If its control fails, a robot's turntable must be caught at either end of its swing. A lug on the turntable then runs into a rubber pad; this part holds both pads on the fixed pedestal.

Datum: turntable axis, and the floor of a pocket in the pedestal's roof.
- Pocket: 64.1 mm square, corner radius 8.55 mm, 14 mm deep, centred 194 mm from the axis. In its floor are four M8 threads, 194 and 214 mm from the axis and 22 mm either side of the centre line.
- Lug: 24 mm wide, reaching out to 181 mm, between 19 and 54 mm above the floor. It must meet a pad when its middle is 14° from the centre line, on either side.
- Pads: 36 mm high, 20 mm wide, 20 mm thick, each on two M4 screws 18 mm apart.
- The turntable's skirt, 157 mm in radius, turns from 31.5 mm upward.
- Peak force 23 kN on one pad. Coolant spray. 300 a year.

A 23 kN blow should not rest on screw friction, so a 64 mm square foot fills the pocket with 0.1 mm of play and its walls take the thrust. The foot is 17 mm thick, which sinks the M8 heads and stays 2 mm under the lug. Tipping loads the two far screws with about 7.5 kN each.

The post is a wedge that ends 54 mm above the pocket's floor. Its two flanks stand square to the lug's path at 14°, so each pad is hit flat, and they are 23 mm long for a 20 mm pad. Behind them the post narrows again, clear of the screw heads.

The lug's middle is 36.5 mm above the floor, so at the root the force acts 19.5 mm up: 23 kN × 19.5 mm / 2050 mm³ = 219 MPa. In bar over 63 mm thick S235 yields at 215, so in that steel the root is 4 MPa too weak. The block must be made of S355 instead, which yields at 325 in bar of 63 to 80 mm, and it still has to be tested.

I mill it from one bar, which leaves no weld at that root. The foot's 8.5 mm corners match a pocket cut with a 16 mm class end mill.

The model, in CadQuery:

```python
"""Stop block. The origin lies on the pocket's floor, 162 mm from the turntable's axis; x points away from that axis, z up.
LUG_TOP and STOP_SEAT are heights over the pedestal's underside."""

import math
import cadquery as cq

WAIST_RANGE = (-165, 165)
LUG_W = 24
LUG_TOP = 254
BUFFER_L, BUFFER_W, BUFFER_T, BUFFER_PLATE, BUFFER_PITCH = 36, 20, 20, 2, 18
WAIST_OVERTRAVEL = 1
STOP_R, STOP_TAIL = 171, (196, 8)  # from the turntable's axis: the pads on the stop block's post, and the post's rear corner
STOP_X = 162
STOP_SEAT = 200
STOP_FOOT = 64
STOP_FOOT_T = 17
STOP_CORNER = 8.5
STOP_SCREWS = (20, 44)
STOP_SCREWS_X = 42
STOP_SCREW_GRIP = 8.5
BUFFER_SCREW_L = 8
METRIC = {4: (0.7, 3.3, 4.5, 8), 8: (1.25, 6.8, 9, 15)}
DRILL_POINT = 140

STOP_HIGH = LUG_TOP - STOP_SEAT
STRIKE_ANGLE = 180 - WAIST_RANGE[1] - WAIST_OVERTRAVEL  # where the turntable's lug stands at either end
PAD_Y = -LUG_W / 2 - BUFFER_T


def tan(angle):
    return math.tan(math.radians(angle))


def at_strike(x, y):
    """A point of the turned lug's frame, seen from the stop block."""
    a = math.radians(STRIKE_ANGLE)
    return (x * math.cos(a) - y * math.sin(a) - STOP_X, x * math.sin(a) + y * math.cos(a))


def stop_post():
    """A wedge, whose flanks stand square to the lug's way."""
    half = [at_strike(STOP_R + end * (BUFFER_W / 2 + 1.5), PAD_Y) for end in (-1, 1)]
    half.append((STOP_TAIL[0] - STOP_X, STOP_TAIL[1]))
    points = half + [(x, -y) for x, y in half[::-1]]
    return cq.Workplane("XY").polyline(points).close().extrude(STOP_HIGH).edges("|Z").fillet(1)


def buffer_tap(z):
    """A tapped hole for a buffer's screw, square to the post's flank."""
    size = 4
    pitch, core = METRIC[size][0], METRIC[size][1] / 2
    tap_depth = math.ceil(BUFFER_SCREW_L - BUFFER_PLATE + 1.5 * pitch + 0.2)
    drill_depth = tap_depth + math.ceil(2.5 * pitch)
    return (
        cq.Workplane("XY", origin=(STOP_R - STOP_X, PAD_Y, z))
        .polyline([
            (0, 0),
            (size / 2, 0),
            (size / 2, -tap_depth),
            (core, -tap_depth),
            (core, -drill_depth),
            (0, -drill_depth - core / tan(DRILL_POINT / 2)),
        ])
        .close()
        .revolve(360, (0, 0), (0, 1))
        .rotate((-STOP_X, 0, 0), (-STOP_X, 0, 1), STRIKE_ANGLE)
    )


stop = (
    cq.Workplane("XY")
    .box(STOP_FOOT, STOP_FOOT, STOP_FOOT_T, centered=(False, True, False))
    .edges("|Z")
    .fillet(STOP_CORNER)
)
stop = (
    cq.Workplane("XY", origin=(STOP_SCREWS_X, 0, STOP_FOOT_T))
    .add(stop)
    .rarray(*STOP_SCREWS, 2, 2)
    .cboreHole(METRIC[8][2], METRIC[8][3], STOP_FOOT_T - STOP_SCREW_GRIP)
)
stop = stop.union(stop_post())

for side in (-1, 1):
    tap = buffer_tap(STOP_HIGH - BUFFER_L / 2 + side * BUFFER_PITCH / 2)
    stop = stop.cut(tap).cut(tap.mirror("XZ"))

result = stop
```
